A fishing-reel handle has a large knob that spins on two ball bearings. This part carries them, standing out from one end of the crank arm.

Heights are from the arm's front face:

- Arm: 3.04 mm plate, 13 mm wide, with a 7 mm H7 hole, its front edge chamfered 0.3 mm. An M5 × 8 button screw enters from behind, tightened to 3 N m.
- Inner bearing, 8 × 12 × 3.5 mm: starts at 11.7 mm. Only its inner ring, 9 mm outside, may be touched.
- Outer bearing, 6 × 12 × 4 mm: from 34.2 to 38.2 mm, then a 0.5 mm shim, picked or stacked from 0.3 to 0.9 mm to set the end play.
- An M4 × 8 button screw retains the stack but must leave 0.1 mm of end play.
- The knob's bore between the bearings is 11 mm.

Both bearings must slide off for service, and a common spanner must hold the part against either screw. It takes 100 N sideways at 37.7 mm and a 60 N outward pull, in salt water. Yearly need: 600.

Everything hangs from one end, so the foot and first journal matter most. The side load puts 3,770 N mm on the foot. At 12 mm diameter the foot needs about 1.8 kN of clamping to stay fully seated, and the M5 screw gives about 3 kN. The spigot is 6.98 mm in diameter and 2.7 mm long, ending inside the plate so the screw clamps.

I turn it from stainless 316 bar, for salt water. The journals are 7.98 and 5.98 mm, so the bearings slip on, with a taper between them. Bending at the shoulder is 2,600 N mm, or 52 MPa. The shoulder is 9 mm across and meets only the inner ring. Its corner radius is just 0.1 mm, to fit inside the bearing's edge, and it concentrates stress.

The shaft ends at 38.8 mm, so the M4 head seats on steel, 0.1 mm clear of the shim. Two flats 9.9 mm apart take a 10 mm spanner. Both threads run at least three pitches past their screws.

CAD program (CadQuery, mm):

```python
"""Knob shaft."""

import cadquery as cq
from math import radians, tan

END_HOLE_D = 7
FRONT_BEARING = dict(bore=6, width=4, ring_d=7.7, race_d=8.6, shield_d=10)  # miniature ball bearing MR126
NECK_BEARING = dict(bore=8, width=3.5, ring_d=9, race_d=9.8, shield_d=11)  # miniature ball bearing MR128
SHIM_T = 0.5
KNOB_SCREW = dict(d=4, length=8, head_d=7.6, head_h=2.2, key=2.5)  # ISO 7380
REAR_SCREW = dict(d=5, length=8, head_d=9.5, head_h=2.75, key=3)  # ISO 7380, tightened to 3 N m
KNOB_L = 35
DISH_DEPTH = 8.5
DISH_FLOOR = KNOB_L - DISH_DEPTH
DRILL_POINT = 118
EDGE = 0.2
SLIP = 0.02  # off the journals and spigots
SPIGOT_D, SPIGOT_L = END_HOLE_D - SLIP, 2.7  # ends inside the arm, so that the rear screw clamps
KNOB_GAP = 11.7  # from the arm to the neck
POST_D, POST_L = 12, 11
FLATS_AF, FLATS_L = 9.9, 6  # a 10 mm spanner holds the shaft against either screw
ROOT_R = 0.1  # within the neck bearing's corner
NECK_JOURNAL_L, TAPER_L = 4.5, 12
END_PLAY = 0.1  # the knob screw seats on the shaft, clear of the shim
SHAFT_L = KNOB_GAP + DISH_FLOOR + SHIM_T + END_PLAY
FRONT_TAP = dict(d=KNOB_SCREW["d"], pitch=0.7, thread=10.5, drill=3.3, depth=12)  # the tap's lead lies past the screw
REAR_TAP = dict(d=REAR_SCREW["d"], pitch=0.8, thread=10.5, drill=4.2, depth=12)  # likewise


def point_length(d):
    return d / 2 / tan(radians(DRILL_POINT / 2))


def tapped_hole(d, pitch, thread, drill, depth):
    """A blind thread that goes down from z = 0, with the drilled hole and its point below it."""
    return (
        cq.Workplane("XZ")
        .polyline([(0, 0), (0, -depth - point_length(drill)), (drill / 2, -depth), (drill / 2, -thread), (d / 2, -thread), (d / 2, 0)])
        .close()
        .revolve(360, (0, 0, 0), (0, 1, 0))
    )


def root(turned, z):
    """The inside corner of the shoulder at that height."""
    circles = turned.edges("%CIRCLE").filter(lambda e: abs(e.Center().z - z) < 0.01).vals()
    return min(circles, key=lambda e: e.radius())


def shaft_section():
    """Spigot, post, shoulder, and a journal for each bearing with a taper between them."""
    spigot, post, shoulder = SPIGOT_D / 2, POST_D / 2, NECK_BEARING["ring_d"] / 2
    neck, front = ((bearing["bore"] - SLIP) / 2 for bearing in (NECK_BEARING, FRONT_BEARING))
    taper = KNOB_GAP + NECK_JOURNAL_L
    return (
        cq.Workplane("XZ")
        .polyline([
            (0, -SPIGOT_L), (spigot - EDGE, -SPIGOT_L), (spigot, -SPIGOT_L + EDGE), (spigot, 0),
            (post - EDGE, 0), (post, EDGE), (post, POST_L - EDGE), (post - EDGE, POST_L),
            (shoulder, POST_L), (shoulder, KNOB_GAP), (neck, KNOB_GAP), (neck, taper),
            (front, taper + TAPER_L), (front, SHAFT_L - EDGE), (front - EDGE, SHAFT_L), (0, SHAFT_L),
        ])
        .close()
    )


shaft = shaft_section().revolve(360, (0, 0, 0), (0, 1, 0))
shaft = shaft.newObject([root(shaft, z) for z in (0, POST_L, KNOB_GAP)]).fillet(ROOT_R)

flats = (
    cq.Workplane("XY", origin=(0, 0, POST_L))
    .pushPoints([(0, side * (FLATS_AF + POST_D) / 2) for side in (-1, 1)])
    .rect(2 * POST_D, POST_D)
    .extrude(-FLATS_L)
)

result = (
    shaft.cut(flats)
    .cut(tapped_hole(**FRONT_TAP).translate((0, 0, SHAFT_L)))
    .cut(tapped_hole(**REAR_TAP).rotate((0, 0, 0), (1, 0, 0), 180).translate((0, 0, -SPIGOT_L)))
)
```
